The output shaft of a micro servo turns a 15-tooth, 3.9 mm horn held by an M2 screw, through 90 degrees each way and 5 more to a stop. Heights run from the lower end of a plastic insert, 2.8 mm round, 2.5 mm over its flats and 2.9 mm long, which sits inside the shaft and ties it to the position sensor. A 9-tooth pinion of module 0.25 and 20 degrees, shifted by +0.55 with an addendum of 0.85 modules, drives it at 26 to 9 from 4.4 mm away, up to 1.9 mm; a fixed collar begins at 2.1 mm, with a 4.1 mm bore and a stop pocket of 2.9 mm radius spanning 220 degrees, both up to 3.0 mm, and a 3.93 mm bearing bore from there to 3.6 mm, and the case ends at 4.5 mm. Worst loads are 0.165 N m, 16.5 N sideways and 40 N down at the tip, at 7.4 mm, out in the weather; 100,000 a year.

Wheel, shaft, spline and stop are one piece, so the torque crosses no joint. Stainless 420 resists the weather and hardens to 45 HRC. Metal injection moulding forms the teeth, spline and pocket; the neck is turned, and the M2 hole is drilled and tapped.

The 26-tooth wheel has a 2.0 mm face. The tooth force is 165 / 3.27 = 50 N, about 530 MPa at the root with a form factor of 0.2, because these teeth are only 0.37 mm thick at the foot. The hardened steel yields at about 1200 MPa.

A lug 30 degrees wide stands 0.9 mm above the wheel. In a 220 degree pocket it leaves 190 degrees of travel, which is 95 each way. Its 2.8 mm radius clears the pocket's wall by 0.1 mm.

The journal is moulded at 4.0 mm and ground to 3.9, because it runs with only 0.03 mm of play. The insert's pocket is 2.77 mm round, a press fit, with two grooves that clear a gate stub on the insert's flat. Between pocket and screw hole, 0.5 mm of steel remains, provided that a flat-bottomed drill finishes the hole: a common 118 degree point reaches 0.48 mm deeper and would leave 0.02 mm.

The part in CadQuery (millimetres):

```python
"""Output gear."""

import math
import cadquery as cq

LEAD_IN = 0.1
PLAY = 0.1  # between mouldings
FINE, COARSE = 0.2, 0.25  # modules
PRESSURE_ANGLE = 20
THINNING = {FINE: 0.015, COARSE: 0.01}  # off each tooth: 0.55 degrees of backlash at the output
TOOTH_DEPTH, ROOT_FILLET = 2.25, 0.3  # in modules, like shifts and addenda
OUTPUT_WHEEL = dict(module=COARSE, teeth=26, shift=-0.45, addendum=1.15)
OUTPUT_FACE = 2.0
OUTPUT_Z = 19.2
SPLINE_D, SPLINE_TEETH, SPLINE_L, SPLINE_Z = 3.9, 15, 2.3, 26.6
FLUTE_W, FLUTE_FLOOR, FLUTE_DEEP = 0.55, 0.12, 0.22
NECK_D, NECK_L, SPLINE_CHAMFER = 3.4, 0.4, 0.3
HORN_THREAD, HORN_THREAD_L, TAP_DRILL, TAP_DRILL_L = 2.0, 3.0, 1.6, 4.0
JOURNAL_D = SPLINE_D
SHOULDER_D = 4.0
LUG_R, LUG_H, LUG_ANGLE = 2.8, 0.9, 15  # stop lug
INSERT_D, INSERT_FLATS, INSERT_L, INSERT_GRIP = 2.8, 2.5, 2.9, 0.03
STUB_W, STUB_ROOM = 0.9, 0.4  # grooves in its pocket that clear the stub of its gate
LOW = (True, True, False)


def tip_d(gear):
    return gear["module"] * (gear["teeth"] + 2 * (gear["shift"] + gear["addendum"]))


def root_d(gear):
    return tip_d(gear) - 2 * TOOTH_DEPTH * gear["module"]


def polar(r, angle):
    return r * math.cos(angle), r * math.sin(angle)


def gear_outline(gear):
    """Involute spur teeth with rounded roots, the first on +x."""
    module, teeth, alpha = gear["module"], gear["teeth"], math.radians(PRESSURE_ANGLE)
    pitch_r, root_r, tip_r = module * teeth / 2, root_d(gear) / 2, tip_d(gear) / 2
    base_r = pitch_r * math.cos(alpha)
    thickness = module * (math.pi / 2 + 2 * gear["shift"] * math.tan(alpha)) - THINNING[module]
    blend = ROOT_FILLET * module
    blend_angle = math.asin(blend / (root_r + blend))

    def half_angle(r):
        rolled = math.acos(min(base_r / r, 1))
        return thickness / (2 * pitch_r) + math.tan(alpha) - alpha - math.tan(rolled) + rolled

    radii = [base_r + (tip_r - base_r) * share for share in (0, 0.1, 0.3, 0.6, 1)]
    stem_r, stem_angle = (root_r + blend) * math.cos(blend_angle), half_angle(base_r)
    foot_angle = stem_angle + blend_angle
    pitch = 2 * math.pi / teeth

    outline = cq.Workplane("XY").moveTo(*polar(root_r, foot_angle - pitch))
    for k in range(teeth):
        turn = k * pitch
        rising = [polar(r, turn - half_angle(r)) for r in radii]
        falling = [polar(r, turn + half_angle(r)) for r in reversed(radii)]
        outline = (
            outline.threePointArc(polar(root_r, turn - pitch / 2), polar(root_r, turn - foot_angle))
            .tangentArcPoint(polar(stem_r, turn - stem_angle), relative=False)
            .lineTo(*rising[0])
            .spline(rising[1:], includeCurrent=True)
            .threePointArc(polar(tip_r, turn), falling[0])
            .spline(falling[1:], includeCurrent=True)
            .lineTo(*polar(stem_r, turn + stem_angle))
            .tangentArcPoint(polar(root_r, turn + foot_angle), relative=False)
        )
    return outline.close()


def sector(r, high, half_angle):
    """A slice of a disc about +x, standing on z = 0."""
    half_angle = math.radians(half_angle)
    return (
        cq.Workplane("XY")
        .lineTo(*polar(r, -half_angle))
        .threePointArc((r, 0), polar(r, half_angle))
        .close()
        .extrude(high)
    )


def output_blank():
    top = SPLINE_Z - OUTPUT_Z
    # spline
    flute = (
        cq.Workplane("XY")
        .polyline([
            (FLUTE_DEEP, -FLUTE_W / 2),
            (FLUTE_DEEP, FLUTE_W / 2),
            (0, FLUTE_W / 2),
            (-FLUTE_DEEP, FLUTE_FLOOR / 2),
            (-FLUTE_DEEP, -FLUTE_FLOOR / 2),
            (0, -FLUTE_W / 2),
        ])
        .close()
        .extrude(top + 1)
        .val()
    )
    flutes = (
        cq.Workplane("XY")
        .polarArray(SPLINE_D / 2, 0, 360, SPLINE_TEETH)
        .eachpoint(lambda loc: flute.moved(loc))
    )
    spline = (
        cq.Workplane("XY", origin=(0, 0, top - SPLINE_L))
        .circle(SPLINE_D / 2)
        .extrude(SPLINE_L)
        .faces(">Z")
        .chamfer(SPLINE_CHAMFER)
        .cut(flutes)
    )
    # journal, with stock for grinding, and wheel
    journal = cq.Workplane("XY").circle(SHOULDER_D / 2).extrude(top - SPLINE_L)
    wheel = gear_outline(OUTPUT_WHEEL).extrude(OUTPUT_FACE)
    # stop lug, on the teeth that never mesh
    lug = sector(LUG_R, OUTPUT_FACE + LUG_H, LUG_ANGLE)
    return wheel.union(journal).union(lug).union(spline)


def insert_pocket():
    return (
        cq.Workplane("XY")
        .circle((INSERT_D - INSERT_GRIP) / 2)
        .extrude(INSERT_L)
        .intersect(cq.Workplane("XY").box(2 * INSERT_D, INSERT_FLATS + PLAY / 2, INSERT_L, centered=LOW))
        .union(cq.Workplane("XY").box(STUB_W, INSERT_FLATS + 2 * STUB_ROOM, OUTPUT_FACE, centered=LOW))
    )


top = SPLINE_Z - OUTPUT_Z
gear = output_blank()
for d, start, long in (
    (JOURNAL_D, OUTPUT_FACE + LUG_H, top - SPLINE_L - OUTPUT_FACE - LUG_H),
    (NECK_D, top - SPLINE_L - NECK_L, NECK_L),
):
    gear = gear.cut(cq.Workplane("XY", origin=(0, 0, start)).circle(SPLINE_D).circle(d / 2).extrude(long))
gear = (
    gear.faces(">Z")
    .workplane(origin=(0, 0, top))
    .cskHole(HORN_THREAD, HORN_THREAD + 2 * LEAD_IN, 90, depth=HORN_THREAD_L)
    .faces(">Z")
    .workplane(origin=(0, 0, top))
    .hole(TAP_DRILL, TAP_DRILL_L)
    .cut(insert_pocket())
)

result = gear
```
